The right-hand column of a small robot's fork lift guides the carriage and takes its drive. Datum: the column's mounting face at z 0, the rail's back at x 0 with x outward, the rail's centre at y 0 with y forwards.

- Below: M4 screws come up at (7, −6), (7, 6) and (7, 22).
- Rail: 9 mm wide, 6.5 high, 140 long, from z 31 up, with M3 holes every 20 mm from 7.5 mm. Its block is 20 mm wide and stands 10 mm off x 0. It must stop at z 31.
- Pinion: module 2, 17 teeth, 20 degrees, x 0 to 8, axis at y −35, travelling from z 81.5 to 181.5.
- Two end-switch boards on the front, at x 5, z 54 and 148, each with two small screws 7 mm apart vertically. The lower one's lead runs up the column.
- A sensor head caps the top from z 171, with a screw from outside at z 176.5.

Loads: 68 N on a tooth at stall, 30 N fore or aft at z 203. Two a year.

Rail seat, rack and foot must stay in line, so I print them as one piece in PETG. The body is 24 mm wide and 16 mm thick, with a flat outer side that lies on the printer's bed. The layers then run along the column and through the teeth, the way both bend.

A tooth is 4.7 mm thick at its root and 8 mm wide. With 68 N at its tip it sees about 10 MPa. Twenty tooth gaps cover the travel with more than a pitch to spare at each end, so the rack ends 11 mm higher than the body.

A ledge 7 mm deep carries the rail and stops the block. A 1.2 mm shoulder sets the rail straight. Three inserts hold it, in every second hole.

The foot runs forward to y 30, to take the third screw. A 30 N push aft bends the column by only 3.4 MPa, but pulls about 140 N at that screw: some 14 MPa in the 6 mm foot. One of two grooves in the outer side takes the switch lead.

The model, in FreeCAD:

```python
"""Rack upright."""

import math

import FreeCAD as App
import Part
from FreeCAD import Vector

SIDES = (-1, 1)
CLEAR = {2: 2.4, 2.5: 2.9, 3: 3.4, 4: 4.5, 5: 5.5}  # clearance holes by thread
PILOT = {2.2: 1.9, 2.9: 2.5}  # pilot holes for tapping screws
LEAD_IN = 0.4
PLATE_T = 3
BASE_Z = 6
BASE_TOP = BASE_Z + PLATE_T
LIFT = 100
UPRIGHT_Y = 142
UPRIGHT_W = 24
UPRIGHT_H = 182
RACK_UPRIGHT_T = 16  # flat outside, to lie on the printer's bed
SHIM_T = 5
UPRIGHT_Z = BASE_TOP + SHIM_T
FOOT_T, FOOT_W, FOOT_TOE, LEDGE = 6, 16, 30, 7
FOOT_INSERTS, FOOT_SCREW = [(7, -6), (7, 6)], (7, 22)
GROOVE_W, GROOVE_DEEP, GROOVE_Y, GROOVE_Z = 2, 1.5, 5.5, (42, 164)
RAIL_W = 9
RAIL_Z = 45
RAIL_L = 140
RAIL_END = 7.5
RAIL_PITCH = 20
SHOULDER_W, SHOULDER_H = 2, 1.2  # the rail's reference edge
RAIL_HOLES = [RAIL_END + k * RAIL_PITCH for k in range(7)]
RAIL_SCREWS = [RAIL_Z + z for z in RAIL_HOLES[1::2]]
BLOCK_L = 40
BLOCK_Z = RAIL_Z + BLOCK_L / 2
MODULE = 2
PRESSURE = 20
BACKLASH = 0.5
GEAR_W = 8
RACK_Y = 124
RACK_GAPS = range(-2, 18)
PINION_Z = 95.5
HEAD_Z = BLOCK_Z + BLOCK_L / 2 + LIFT
HEAD_SOCKET = 11
HALL_EARLY = 3
HALL_X = 5
HALL_PITCH = 7
HALL_ZS = (BLOCK_Z + HALL_EARLY, BLOCK_Z + LIFT - HALL_EARLY)


def both(half):
    return -half, half


def prism(points, way):
    """A closed outline of 3D points, extruded by the vector."""
    points = [Vector(*p) for p in points]
    return Part.Face(Part.makePolygon(points + points[:1])).extrude(Vector(*way))


def holes(points, d, depth, way):
    """Holes from the points, along the direction."""
    return [Part.makeCylinder(d / 2, depth, Vector(*p), Vector(*way)) for p in points]


def block(x, y, z):
    return Part.makeBox(x[1] - x[0], y[1] - y[0], z[1] - z[0], Vector(x[0], y[0], z[0]))


def upright(foot_t, top_t):
    """The right-hand form: x outward from the rail's back, z up from the mounting face."""
    top, ledge = HEAD_Z - UPRIGHT_Z, RAIL_Z - UPRIGHT_Z
    face = lambda z: foot_t + (top_t - foot_t) * (z - FOOT_T) / (top - FOOT_T)

    outline = [(0, 0), (foot_t, 0), (foot_t, FOOT_T), (top_t, top), (top_t, UPRIGHT_H), (0, UPRIGHT_H)]
    post = prism([(x, -UPRIGHT_W / 2, z) for x, z in outline], (0, UPRIGHT_W, 0)).removeSplitter()
    post = post.makeChamfer(LEAD_IN, [e for e in post.Edges if e.CenterOfMass.z > UPRIGHT_H - 0.01])

    foot = block((0, FOOT_W), (-UPRIGHT_W / 2, FOOT_TOE), (0, FOOT_T))
    corner = Vector(FOOT_W, FOOT_TOE, FOOT_T / 2)
    foot = foot.makeFillet(8, [e for e in foot.Edges if e.CenterOfMass.distanceToPoint(corner) < 0.01])

    stand = block((-LEDGE, 0), both(UPRIGHT_W / 2), (0, ledge))  # the rail stands on it, and it is the block's lower stop

    edge = -RAIL_W / 2
    outline = [(0, edge), (-SHOULDER_H, edge), (-SHOULDER_H, edge - SHOULDER_W), (0, edge - SHOULDER_W - SHOULDER_H)]
    shoulder = prism([(x, y, ledge) for x, y in outline], (0, 0, RAIL_L - RAIL_END))

    outline = [(face(z) - GROOVE_DEEP, z) for z in GROOVE_Z] + [(foot_t, z) for z in reversed(GROOVE_Z)]
    cuts = [prism([(x, k * GROOVE_Y - GROOVE_W / 2, z) for x, z in outline], (0, GROOVE_W, 0)) for k in SIDES]
    cuts += holes([(*FOOT_SCREW, 0)], CLEAR[4], FOOT_T, (0, 0, 1))
    cuts += holes([(0, 0, z - UPRIGHT_Z) for z in RAIL_SCREWS], 4, foot_t, (1, 0, 0))  # M3 inserts for the rail
    cuts += holes([(x, y, 0) for x, y in FOOT_INSERTS], 5, 10, (0, 0, 1))  # M4 inserts
    cuts += holes([(top_t, 0, top + HEAD_SOCKET / 2)], PILOT[2.9], 8, (-1, 0, 0))
    return post.multiFuse([foot, stand, shoulder]).removeSplitter().cut(cuts)


body, pitch, slope = upright(RACK_UPRIGHT_T, RACK_UPRIGHT_T), math.pi * MODULE, math.tan(math.radians(PRESSURE))
line, gaps = RACK_Y - UPRIGHT_Y, [PINION_Z - UPRIGHT_Z + k * math.pi * MODULE for k in RACK_GAPS]
tip, root = line - MODULE, line + 1.25 * MODULE
half = lambda y: pitch / 4 + BACKLASH / 4 - (y - line) * slope

back, low, high = 4 - UPRIGHT_W / 2, gaps[0] - pitch / 2, gaps[-1] + pitch * 0.75
outline = [(back, low), (tip, low)]
for z in gaps:
    outline += [(tip, z - half(tip)), (root, z - half(root)), (root, z + half(root)), (tip, z + half(tip))]
outline += [(tip, high), (back, high)]
rack = prism([(0, y, z) for y, z in outline], (GEAR_W, 0, 0))

switches = [(HALL_X, UPRIGHT_W / 2, z - UPRIGHT_Z + k * HALL_PITCH / 2) for z in HALL_ZS for k in SIDES]
part = body.fuse(rack).cut(holes(switches, PILOT[2.2], 6, (0, -1, 0)))  # end switches

result = part.removeSplitter()
Part.show(result)
```
